This shell is the inner 360 mm of a drone's removable port outer wing.

Datum: leading edge at the inner end; x outboard, y aft, z up; mm.
- Chord 310 to 269, 14.5 per cent thick, set at 4.5°.
- Carbon spar, 26.9 across, right through at y 80, z 4. It takes the bending.
- Fixed tube, 16 across, enters 20 at y 190, z −6 and sets the incidence.
- Inner end: floating connector, flange 52 × 13, at y 126, z 1; M3 latch screw at x 15, y 165, through a strap 44 × 14 × 1.5 that lies across the joint at z 14.
- Outer end: glued to the next shell, whose 6 mm peg is at y 225, z −12.
- Motor controller, 56 × 30 × 11, two screws 66 apart, at x 280, y 122; it needs airflow. Its leads leave below at x 336.
- Air load 60 N at 3 g. Rain, −10 to 40 °C.
- 20 a year.

With the spar taking the bending, the shell has to hold its shape, pass air load to the tube and carry the outer wing's twist to the rear tube, as the round spar is free to turn at its inner end. Sintered PA12 does that with a 0.8 skin, three 1 mm ribs and 1.5 end ribs, and prints every pocket in place.

Nylon grows far more than carbon. The spar bore is therefore 27.2, and the shell is bonded to the spar at one place only, 8 from the outer end. Adhesive goes into a groove 10 long through a hole on top, until it shows at the hole below.

The rear tube enters a slot 16.3 high but 2 longer along the chord. It fixes the angle, while the spar alone places the panel fore and aft, so the two tubes cannot fight.

The controller lies in a bay open to the upper surface, with its fins in the airflow. Rain that seeps past it runs into the shell, and the lead slot underneath does not let it out: the slot's rim stands 2 above the floor, which falls another 4 towards the trailing edge. The lower skin therefore has a 4 mm drain hole at x 230, y 268, in the lowest corner beside the rib.

Pockets at the inner end leave the connector room to float and find its mate.

The part in CadQuery (millimetres):

```python
"""Inner panel port, in its place on the aircraft: x runs from the centre plane, so the panel's inner end is at x = 500; y and z are the brief's."""

import math
import cadquery as cq

SKIN = 0.8
SLIDE = 0.3  # play of a shell on its carbon tube: nylon grows with heat, so each shell is fast at one station and slides on the rest
TRAILING_EDGE = 1.4
NOSE_EXTRA, NOSE_SHARE = 0.15, 0.15  # the skin thickens round the leading edge
ROOT_CHORD, TIP_CHORD = 310, 220
WING_DEPTH, WING_CAMBER, INCIDENCE = 0.145, 0.035, 4.5  # section
BREAK_X, SPLICE_X, TIP_X = 500, 860, 1285  # the outer panel comes off at the break; its glued splice fits it into the printer
TIP_RISE = 3
MAIN_SPAR, REAR_SPAR = (80, 4), (190, -6)  # y and z
REAR_JOINER = (16, 14)
REAR_JOINER_X = BREAK_X + 20
PIN_SLOT = 2  # the rear tube's end lies in a slot along the chord, so that the spar alone places the panel
MAIN_TUBE = (26.9, 25)
BOND_GROOVE, BOND_HOLE = (28.2, 10), 2.5  # diameter and length; the hole that it is filled by
RIB, END_RIB, WEB, COLLAR, COLLAR_WALL, LEAD_RIM = 1, 1.5, 1.2, 8, 2, 1.2
INNER_RIBS = (575, 650, 725)
NOSE_WAY = 40
MAIN_WAY = 135
LATCH_Y, LATCH_Z, LATCH_PITCH, LATCH = 165, 14, 30, (44, 14, 1.5)
WING_PLUG_AT, WING_PLUG = (126, 1), (32, 13, 11)  # y and z; width, height, depth
PLUG_FLANGE, PLUG_SEAT, PLUG_SCREWS, PLUG_FLOAT = (52, 2), 7, 42, 1  # the plug floats on two bushes and finds its socket
CRUISE_ESC, CRUISE_ESC_AT, CRUISE_ESC_SCREWS = (56, 30, 11), (780, 122, 16.5), 66
CRUISE_LEAD_X = 836  # where the motor's leads leave the wing
DRAIN_AT, DRAIN_D = (730, 268), 4  # x and y: the lowest corner of the room under the controller
M3_INSERT = (4, 6)
PILOT_22, PILOT_29 = 1.7, 2.3  # for tapping screws of 2.2 and 2.9
PORT = cq.Vector(1, 0, 0)
UP = cq.Vector(0, 0, 1)


def about(middle, size):
    return middle - size / 2, middle + size / 2


def block(xs, ys, zs):
    """A box between limits."""
    size = [b - a for a, b in (xs, ys, zs)]
    return cq.Workplane(origin=(xs[0], ys[0], zs[0])).box(*size, centered=False)


def rounds(points, way, diameter, length):
    """Bosses or holes that start at the points and run along the way."""
    return cq.Workplane().newObject(
        [cq.Solid.makeCylinder(diameter / 2, length, cq.Vector(*point), way) for point in points]
    )


def lead_in(point, way, diameter):
    """Chamfer at the mouth of a bore."""
    return cq.Workplane(obj=cq.Solid.makeCone(diameter / 2 + 0.5, diameter / 2 - 0.1, 0.6, cq.Vector(*point), way))


def rounded(plane, origin, width, height, radius, length):
    """A bar with rounded corners, centred on the origin."""
    face = cq.Sketch().rect(width, height).vertices().fillet(radius)
    return cq.Workplane(plane, origin=origin).placeSketch(face).extrude(length)


def wing_at(x):
    """Chord, depth, camber, incidence and the leading edge's height at a station."""
    share = max(0, (x - BREAK_X) / (TIP_X - BREAK_X))
    return ROOT_CHORD + (TIP_CHORD - ROOT_CHORD) * share, WING_DEPTH, WING_CAMBER, INCIDENCE, TIP_RISE * share


def skin_z(foil, y, side):
    """Height of the upper (1) or lower (-1) skin, or of the camber line (0), of a NACA four-digit section."""
    chord, depth, camber, incidence, rise = foil
    u = y / chord
    half = 5 * depth * chord * (0.2969 * u ** 0.5 - 0.126 * u - 0.3516 * u ** 2 + 0.2843 * u ** 3 - 0.1036 * u ** 4)
    arch = camber * chord * (1 - ((u - 0.4) / (0.4 if u < 0.4 else 0.6)) ** 2)
    return rise - y * math.tan(math.radians(incidence)) + arch + side * (half + u * TRAILING_EDGE / 2)


def aerofoil(x, wall=0):
    """The section's outline at a station; with a wall, that of the room inside it."""
    foil = wing_at(x)

    def point(t):
        y = foil[0] * (1 - math.cos(math.pi * t)) / 2
        return cq.Vector(x, y, skin_z(foil, y, math.copysign(1, t)))

    def inside(t):
        along = (point(t + 0.001) - point(t - 0.001)).normalized()
        return point(t) + cq.Vector(0, along.z, -along.y) * (wall + NOSE_EXTRA * math.exp(-(t / NOSE_SHARE) ** 2))

    skins, tails = [], []
    for side in (1, -1):
        points = [inside(side * 0.87 * k / 10) if wall else point(side * k / 10) for k in range(11)]
        ways = [cq.Vector(0, 0, (points[1] - points[0]).z), (points[-1] - points[-2]) * (0.75 if wall else 0.3)]
        skins.append(cq.Edge.makeSpline(points, tangents=ways, parameters=list(range(11)), scale=False))
        tails.append(points[-1])
    return cq.Wire.assembleEdges([skins[0], cq.Edge.makeLine(*tails), skins[1]])


def wing(stations, wall=0):
    return cq.Workplane(obj=cq.Solid.makeLoft([aerofoil(x, wall) for x in stations], True))


def rib_ways(foil, ways):
    """Lightening and cable holes of a rib: y, z, length, height and slope of each."""
    return [(y, skin_z(foil, y, 0), length, 0.55 * (skin_z(foil, y, 1) - skin_z(foil, y, -1)),
             math.degrees(math.atan2(skin_z(foil, y + 5, 0) - skin_z(foil, y - 5, 0), 10))) for y, length in ways]


def rib_web(x, ways):
    """A rib's web, to be taken out of a shell's room."""
    web = cq.Workplane("YZ", origin=(x, 0, 0)).moveTo(ROOT_CHORD / 2, 0).rect(ROOT_CHORD + 10, 80)
    for y, z, length, height, slope in rib_ways(wing_at(x), ways):
        web = web.moveTo(y, z).slot2D(length, height, slope)
    return web.extrude(RIB)


PANEL_WAYS = ((NOSE_WAY, 40), (MAIN_WAY, 64), (228, 44))
TIP_WAYS = ((NOSE_WAY, 40), (MAIN_WAY, 56))
CRUISE_LEAD_SLOT = (CRUISE_LEAD_X, CRUISE_ESC_AT[1], 16, 18)


def lead_slot(x, y, width, length, rim=0):
    """A slot in the wing's underside; with a rim, the collar that keeps the leads off the skin's edge."""
    top = skin_z(wing_at(x), y, -1) + (3 if rim else 5)
    return rounded("XY", (x, y, top), width + 2 * rim, length + 2 * rim, 0.4 * min(width, length) + rim, -10)


def latch_seat(x, wall=0):
    """The recess for the latch strap and the insert under it; with a wall, what stands round them."""
    recess = block(about(BREAK_X, LATCH[0] + 1 + 2 * wall), about(LATCH_Y, LATCH[1] + 1 + 2 * wall), (LATCH_Z - wall, 30))
    return recess.union(rounds([(x, LATCH_Y, LATCH_Z)], -UP, *((9, 9.5) if wall else (M3_INSERT[0], M3_INSERT[1] + 2))))


def plug_pocket(depth, width, height, radius=2):
    """A pocket for the wing connector, from the break into the panel."""
    return rounded("YZ", (BREAK_X, *WING_PLUG_AT), width, height, radius, depth)


def pin_slot(diameter, length):
    """The slot for the rear tube's end."""
    return cq.Workplane("YZ", origin=(BREAK_X, *REAR_SPAR)).slot2D(PIN_SLOT + diameter, diameter).extrude(length)


def spar_bond(x, solid=False):
    """Where a panel is fast to its spar: adhesive is injected into a groove from above until it shows below. Solid: what stands round them."""
    diameter, length = (MAIN_TUBE[0] + 2 * COLLAR_WALL, 2 * COLLAR) if solid else BOND_GROOVE
    groove = rounds([(x - length / 2, *MAIN_SPAR)], PORT, diameter, length)
    return groove.union(rounds([(x, MAIN_SPAR[0], -30)], UP, BOND_HOLE + (3 if solid else 0), 60))


PLUG_SCREW_Y = about(WING_PLUG_AT[0], PLUG_SCREWS)
SPLICE_PEG = (225, -12)  # clocks the tip panel on the inner panel


def make_inner_panel_port():
    x, y, z = CRUISE_ESC_AT
    screws = [(at, y, z) for at in about(x, CRUISE_ESC_SCREWS)]
    pin, play = REAR_JOINER[0] + SLIDE, 2 * PLUG_FLOAT + 0.4
    pin_l, plug_h = REAR_JOINER_X - BREAK_X + 2, WING_PLUG[1] + play

    room = wing((BREAK_X + END_RIB, SPLICE_X - END_RIB), SKIN)
    for rib in INNER_RIBS:
        room = room.cut(rib_web(rib, PANEL_WAYS))
    room = (
        room
        .cut(rounds([(BREAK_X, *MAIN_SPAR)], PORT, MAIN_TUBE[0] + 3.2, 3 * COLLAR))
        .cut(rounds([(rib, *MAIN_SPAR) for rib in INNER_RIBS], PORT, MAIN_TUBE[0] + 2.6, COLLAR))
        .cut(pin_slot(pin + 3.2, pin_l))
        .cut(block((BREAK_X, BREAK_X + pin_l), about(REAR_SPAR[0], WEB), about(REAR_SPAR[1], 60)))
        .cut(spar_bond(SPLICE_X - COLLAR, solid=True))
        .cut(plug_pocket(PLUG_SEAT + END_RIB, PLUG_FLANGE[0] + play + 2.4, plug_h + 2.4, 3))
        .cut(rounds([(BREAK_X, at, WING_PLUG_AT[1]) for at in PLUG_SCREW_Y], PORT, 6, PLUG_SEAT + 9.5))
        .cut(rounds([(SPLICE_X, *SPLICE_PEG)], -PORT, 10, COLLAR))
        .cut(latch_seat(BREAK_X + LATCH_PITCH / 2, RIB))
        .cut(block(about(x, CRUISE_ESC_SCREWS + 13), about(y, CRUISE_ESC[1] + 6), (z - 1.5, 30)))
        .cut(rounds(screws, -UP, 7, 10.5))
        .cut(lead_slot(*CRUISE_LEAD_SLOT, LEAD_RIM))
    )

    panel = (
        wing((BREAK_X, SPLICE_X))
        .cut(room)
        .cut(rounds([(BREAK_X, *MAIN_SPAR)], PORT, MAIN_TUBE[0] + SLIDE, SPLICE_X - BREAK_X))
        .cut(lead_in((BREAK_X, *MAIN_SPAR), PORT, MAIN_TUBE[0] + SLIDE))
        .cut(spar_bond(SPLICE_X - COLLAR))
        .cut(pin_slot(pin, pin_l))
        .cut(lead_in((BREAK_X, *REAR_SPAR), PORT, pin + 1))
        .cut(rounds([(SPLICE_X, *SPLICE_PEG)], -PORT, 6.4, COLLAR))
    )
    for way in splice_ways(SPLICE_X - END_RIB):
        panel = panel.cut(way)
    return (
        panel
        .cut(plug_pocket(PLUG_SEAT, PLUG_FLANGE[0] + play, plug_h))
        .cut(plug_pocket(WING_PLUG[2], WING_PLUG[0] + play, plug_h))
        .cut(rounds([(BREAK_X + PLUG_SEAT, at, WING_PLUG_AT[1]) for at in PLUG_SCREW_Y], PORT, PILOT_22, 8))
        .cut(latch_seat(BREAK_X + LATCH_PITCH / 2))
        .cut(block(about(x, CRUISE_ESC_SCREWS + 11), about(y, CRUISE_ESC[1] + 4), (z, 30)))  # the controller's bay: its fins stand in the airflow
        .cut(block(about(x, CRUISE_ESC[0] + 1), about(y, CRUISE_ESC[1] + 1), (z - 2, z)))
        .cut(rounds(screws, -UP, PILOT_29, 9))
        .cut(lead_slot(*CRUISE_LEAD_SLOT))  # motor leads; its rim keeps it from draining the shell
        .cut(rounds([(*DRAIN_AT, skin_z(wing_at(DRAIN_AT[0]), DRAIN_AT[1], -1) + 2)], -UP, DRAIN_D, 10))  # rain drain, through the lower skin only
    )


def splice_ways(x):
    """Cable holes in the two ribs that meet at the splice."""
    return [rounded("YZ", (x, y, z), length, height, 0.45 * height, END_RIB)
            for y, z, length, height, slope in rib_ways(wing_at(SPLICE_X), TIP_WAYS)]


result = make_inner_panel_port()
```
